Design the piston rod of a rear shock absorber. Datum: its lower end.

- 0 to 17.5 mm: screwed into the clevis, M14 x 1. A lock nut follows to 24.5 and a loose 2 mm cup with a 14.2 mm hole to 26.5.
- 45 to 172 mm: runs in a 16 mm bush and seal.
- 181.5 mm: a piston pack with 12.2 mm holes seats here, 28 mm long, under an M12 x 1.25 nut 10.8 mm high, tightened to 25 N m. The nut must never loosen.
- Inside slides a 4.6 mm needle rod. Its 4.95 mm sealed head works from the lower end up to 17 mm.
- The upper end holds a jet: body 6 mm by 7, outer flange 8 mm by 1, hole 2.5 mm. Oil at 6 MPa tries to push it out.
- Jet oil must leave sideways within 5 mm below the pack.

Pull: 8 kN. Grit and water outside. 20,000 a year.

A seal that runs in grit needs a hard, smooth face, and the threads need toughness. I turn the rod from quenched and tempered 42CrMo4, induction harden only the running length, then grind and chrome it. Threads and jet seat stay outside the hard zone.

The pack clamps against the step from 16 to 12 mm. The weakest section is the M12 thread over the 5.8 mm bore, 59.6 mm²: 8,000 / 59.6 = 134 MPa, plus about 175 MPa from tightening.

The bore is 5 mm for the sealed head, 4.8 mm along the needle rod and 5.8 mm from the side port upward. There the ring left round the needle rod is 9.8 mm², twice the jet's hole, so the jet does the metering. The 3 mm side port lies 3.5 mm below the shoulder.

The jet's flange sits sunk in the end. A 0.8 mm lip is peened outward to 13 mm over the nut and inward to 7 mm over the flange, and so locks both.

The part in CadQuery (millimetres):

```python
"""Rod."""

import cadquery as cq

ROD_D = 16
RUN = 0.05
LOOSE = 0.2
BOSS_X = 66
END_D = 14
END_L = 28
END_IN = 17.5
END_TAPER = 3
MOUTH_X = 186
WIPER_H = 4
GLAND_X = MOUTH_X + 7
BUSH_L = 15
LIP_L = 1.5
SEAL_ROOM = 6
SEAL_WASHER_T = 1.5
RUBBER_L = 9
SEAL_Z = WIPER_H + BUSH_L + LIP_L
RUBBER_Z = SEAL_Z + SEAL_ROOM + SEAL_WASHER_T
STACK_X = GLAND_X + RUBBER_Z + RUBBER_L
STUD_D = 12
NUT_H = 10.8
PEEN_D, PEEN_BORE, PEEN_T = 13, 7, 0.8  # a lip on the rod's end is peened outward over the nut and inward over the jet
BACKING_T = 3
SHIM_T, PIVOTS = 0.15, {14: 0.7, 16: 0.5}  # each stack bends over a pivot (diameter: thickness) until the backing washer stops it; the smaller gives the lift for a hard hit
COMPRESSION_STACK, REBOUND_STACK = (min(PIVOTS), 26, 26, 30, 30, 34, 34, *[38] * 12), (*[34] * 10, 30, 30, 26, 26, max(PIVOTS))  # about 2.6 and 5.6 kN at 1 m/s
SHIM_THICK = {d: PIVOTS.get(d, SHIM_T) for d in sorted({*COMPRESSION_STACK, *REBOUND_STACK})}
PISTON_L = 16
PISTON_X = STACK_X + BACKING_T + sum(map(SHIM_THICK.get, COMPRESSION_STACK))
NUT_X = PISTON_X + PISTON_L + sum(map(SHIM_THICK.get, REBOUND_STACK)) + BACKING_T
ROD_END_X = NUT_X + NUT_H
ROD_BORE, ROD_SEAT, ROD_SEAT_L, BLEED_D, SIDE_PORT_D = 4.8, 5, 20, 5.8, 3
JET_D = 6
JET_L = 8
JET_FLANGE_D = 8
JET_FLANGE_T = 1


def steps(z, *lengths, lead=(0.3, 0.3)):
    """(diameter, z) corners of steps (diameter, up to z) that start at z, with a chamfer at each end (negative in a bore)."""
    corners = []
    for d, to in lengths:
        corners += [(d, z), (d, to)]
        z = to
    (d0, z0), (d1, z1) = corners[0], corners[-1]
    first, last = [(d0 - 2 * lead[0], z0), (d0, z0 + abs(lead[0]))], [(d1, z1 - abs(lead[1])), (d1 - 2 * lead[1], z1)]
    return list(dict.fromkeys(first + corners[1:-1] + last))


def turned(outside, inside):
    """A round body about z. Outside and inside are (diameter, z), rising in z."""
    profile = [(d / 2, z) for d, z in [*outside, *inside[::-1]]]
    return cq.Workplane("XZ").polyline(profile).close().revolve(360, (0, 0, 0), (0, 1, 0))


ROD_START = BOSS_X - END_IN
ROD_L, STACK_Z = ROD_END_X - ROD_START, STACK_X - ROD_START
SIDE_PORT_Z = STACK_Z - 3.5
STUD_END_D = STUD_D - 1.6
SINK_D, SINK_Z = JET_FLANGE_D + LOOSE, ROD_L - JET_FLANGE_T  # the jet's flange lies sunk under the lip
ROD = (steps(0, (END_D, END_L), lead=(0.8, 0)) + steps(END_L + END_TAPER, (ROD_D - RUN, STACK_Z), lead=(0, 0.2)) + steps(STACK_Z, (STUD_D, ROD_L), lead=(0, (STUD_D - STUD_END_D) / 2)),
       steps(0, (ROD_SEAT, ROD_SEAT_L), (ROD_BORE, SIDE_PORT_Z - SIDE_PORT_D), (BLEED_D, ROD_L - JET_L - 2), (JET_D, SINK_Z), lead=(-0.5, -0.2)) + [(SINK_D, SINK_Z), (SINK_D, ROD_L)])

lip = cq.Workplane("XY", origin=(0, 0, ROD_L)).circle(PEEN_D / 2).circle(PEEN_BORE / 2).extrude(PEEN_T)
side_port = cq.Workplane("YZ", origin=(0, 0, SIDE_PORT_Z)).circle(SIDE_PORT_D / 2).extrude(ROD_D)

result = turned(*ROD).union(lip).cut(side_port)
```
